One lid, 100 times a year, closes the hull of an outdoor robot against hose water and immersion, and carries its equipment and up to 600 N of loose kit. It lands through a gasket on a 934 x 444 mm frame, 28 mm wide, with 18 M6 threads on a 900 x 410 mm rectangle, while wiring inside rises to 60 mm above the lid's underside; measured rearward from the centre, a camera needs four M6 on a 166 mm circle at -224 mm, an aerial post four M5 on a 74 mm circle at 189 mm, and two M12 antennas stand at 330 mm, 142 mm each side. Two M12 cable glands go near the camera and the post, and a stop switch (M22), start button (M16), charge socket and gauge (both M20) must face someone standing behind the robot.

Wiring height and the rear controls give the lid its shape. The deck stands 76 mm above the underside, 72 mm inside, and slopes down at the rear by 31° as a panel for the four controls. Lower shelves at 46 mm carry the antennas.

Folded from sheet, this would need long watertight welds. A die-casting tool is too dear for 100 a year. Sand-cast A356 gives the whole shape in one sealed piece for the price of a pattern. The sides lean, so the pattern draws, and corners are rounded 8 mm outside and 5 mm inside so that the metal flows.

Walls are 4 mm. The flange is 5 mm and is milled flat for the gasket. The bevels and shelf edges break up the flat deck and stiffen it; the 600 N load is still to be tested. All holes are drilled after casting. Each is closed by a seal round it, which lies on the outside or, at the camera's and the post's screws, under the deck. Sand-cast skin is too rough for these seals and could let water past them, so each hole is spot-faced on its seal's side, 2 mm wider than the seal (20 mm at the cable glands, whose hexagons are 17.3 mm over the corners and must sit inside it). The seats are 0.5 mm deep, to reach clean metal, and leave 3.5 mm of wall and 4.5 mm of flange.

The part in FreeCAD (millimetres):

```python
"""Cover."""

import math
import FreeCAD as App
import Part
from FreeCAD import Vector

CAMERA_X = -224
FLANGE_X, FLANGE_Y, FLANGE_R = 467, 222, 14
COVER_SCREW_X, COVER_SCREW_Y = 450, 205
COVER_SCREWS = [(COVER_SCREW_X * i / 3, COVER_SCREW_Y * j / 3) for i in range(-3, 4) for j in (-3, -1, 1, 3) if abs(i) == 3 or abs(j) == 3]
COVER_WALL, COVER_FLANGE, COVER_SHELF, COVER_DECK, COVER_BLEND = 4, 5, 46, 76, 8
FOOT_X, FOOT_Y, DECK_FRONT, DECK_REAR, DECK_Y = 438, 187, -405, 320, 175
SPINE_Y, SPINE_FOOT_Y, RAMP_TOP, RAMP_FOOT = 111, 117, 8, 40
PANEL_SLOPE = math.degrees(math.atan2(COVER_DECK - COVER_FLANGE, FOOT_X - DECK_REAR))
PANEL = {"stop": (93, 84, 22), "start": (93, 20, 16), "socket": (93, -46, 20), "gauge": (48, 20, 20)}  # down the slope, across, thread
POST_X, GLANDS, WHIP_X, WHIP_Y = 189, [(-86, -8), (250, 0)], 330, 142
CAMERA_CIRCLE = 166
POST_CIRCLE = 74
SPOT_FACE = 0.5
SEAT = {"cover": 13, "camera": 13, "post": 12, "gland": 20, "whip": 26, "stop": 32, "start": 22, "socket": 28, "gauge": 28}  # 2 wider than the seal; a gland's takes its hexagon
CLEARANCE = {3: 3.4, 4: 4.5, 5: 5.5, 6: 6.6, 8: 9, 10: 11}


def polar(r, degrees):
    return r * math.cos(math.radians(degrees)), r * math.sin(math.radians(degrees))


def bolt_circle(d, count, start=0):
    return [polar(d / 2, start + 360 * k / count) for k in range(count)]


def polygon(points, z):
    corners = [Vector(x, y, z) for x, y in points]
    return Part.makePolygon(corners + corners[:1])


def rounded_rectangle(x, y, r, z):
    """A wire reaching x and y each way from the middle."""
    centres = [(x - r, y - r), (r - x, y - r), (r - x, r - y), (x - r, r - y)]
    arcs = [Part.makeCircle(r, Vector(cx, cy, z), Vector(0, 0, 1), 90 * k, 90 * k + 90) for k, (cx, cy) in enumerate(centres)]
    edges = []
    for k, arc in enumerate(arcs):
        edges += [Part.makeLine(arcs[k - 1].Vertexes[-1].Point, arc.Vertexes[0].Point), arc]
    return Part.Wire(edges)


def cover_body(inset, bottom, blend):
    """The deck with its bevels, rear spine and side shelves, inset from the outer skin."""
    def slope(foot, top, low, high, way):
        lean = (top - foot) / (high - low)
        return lambda z: foot + lean * (z - low) - way * inset * math.hypot(1, lean)

    front, rear = slope(-FOOT_X, DECK_FRONT, COVER_FLANGE, COVER_DECK, -1), slope(FOOT_X, DECK_REAR, COVER_FLANGE, COVER_DECK, 1)
    flank = slope(FOOT_Y, DECK_Y, COVER_FLANGE, COVER_DECK, 1)
    ramp, spine = slope(RAMP_FOOT, RAMP_TOP, COVER_SHELF, COVER_DECK, 1), slope(SPINE_FOOT_Y, SPINE_Y, COVER_SHELF, COVER_DECK, 1)
    sections = [polygon([(front(z), -flank(z)), (rear(z), -flank(z)), (rear(z), flank(z)), (front(z), flank(z))], z)
                for z in (bottom, COVER_DECK - inset)]
    body = Part.makeLoft(sections, True, True)
    for side in (-1, 1):
        sections = [polygon([(ramp(z), side * spine(z)), (FLANGE_X, side * spine(z)), (FLANGE_X, side * FLANGE_Y), (ramp(z), side * FLANGE_Y)][::side], z)
                    for z in (COVER_SHELF - inset, COVER_DECK + 1)]
        body = body.cut(Part.makeLoft(sections, True, True))
    return body.makeFillet(blend, [e for e in body.Edges if e.CenterOfMass.z > bottom + 1])


def pos(x, y, z):
    return App.Placement(Vector(x, y, z), App.Rotation())


def panel_place(control):
    down, y, _ = PANEL[control]
    return App.Placement(Vector(DECK_REAR, y, COVER_DECK), App.Rotation(Vector(0, 1, 0), PANEL_SLOPE)) * pos(down, 0, 0)


def hole(place, d, depth):
    """A cutter reaching depth both up and down from its place."""
    cutter = Part.makeCylinder(d / 2, 2 * depth, Vector(0, 0, -depth))
    cutter.Placement = place
    return cutter


CAMERA_BOLTS = [(CAMERA_X + x, y) for x, y in bolt_circle(CAMERA_CIRCLE, 4)]
POST_BOLTS = [(POST_X + x, y) for x, y in bolt_circle(POST_CIRCLE, 4)]
WHIPS = [(WHIP_X, -WHIP_Y), (WHIP_X, WHIP_Y)]
COVER_HOLES = ([(pos(x, y, COVER_FLANGE), CLEARANCE[6]) for x, y in COVER_SCREWS] + [(pos(x, y, COVER_DECK), CLEARANCE[6]) for x, y in CAMERA_BOLTS]
               + [(pos(x, y, COVER_DECK), CLEARANCE[5]) for x, y in POST_BOLTS] + [(pos(x, y, COVER_DECK), 12.5) for x, y in GLANDS]
               + [(pos(x, y, COVER_SHELF), 12.5) for x, y in WHIPS] + [(panel_place(c), PANEL[c][2] + 0.5) for c in PANEL])
UNDER_SEAT = COVER_DECK - COVER_WALL  # the camera's and the post's screws are sealed under the deck; hole cuts both up and down from here
COVER_SEATS = ([(pos(x, y, COVER_FLANGE), SEAT["cover"]) for x, y in COVER_SCREWS] + [(pos(x, y, UNDER_SEAT), SEAT["camera"]) for x, y in CAMERA_BOLTS]
               + [(pos(x, y, UNDER_SEAT), SEAT["post"]) for x, y in POST_BOLTS] + [(pos(x, y, COVER_DECK), SEAT["gland"]) for x, y in GLANDS]
               + [(pos(x, y, COVER_SHELF), SEAT["whip"]) for x, y in WHIPS] + [(panel_place(c), SEAT[c]) for c in PANEL])


def cover_skin():
    draft = COVER_FLANGE * math.tan(math.radians(2))
    flange = Part.makeLoft([rounded_rectangle(FLANGE_X, FLANGE_Y, FLANGE_R, 0),
                            rounded_rectangle(FLANGE_X - draft, FLANGE_Y - draft, FLANGE_R - draft, COVER_FLANGE)], True, True)
    skin = flange.fuse(cover_body(0, COVER_FLANGE - 2, COVER_BLEND))
    foot = [f for f in skin.Faces if abs(f.CenterOfMass.z - COVER_FLANGE) < 0.01][0]
    inner = [e for e in foot.Edges if abs(e.CenterOfMass.x) < FOOT_X + 1 and abs(e.CenterOfMass.y) < FOOT_Y + 1]
    return skin.makeFillet(4, inner)


def cover_hollow():
    return cover_body(COVER_WALL, -6, COVER_BLEND - 3)


cover = cover_skin().cut(cover_hollow())
cover = cover.cut([hole(place, d, COVER_FLANGE + 2) for place, d in COVER_HOLES])
cover = cover.cut([hole(place, d, SPOT_FACE) for place, d in COVER_SEATS])

result = cover
Part.show(result)
```
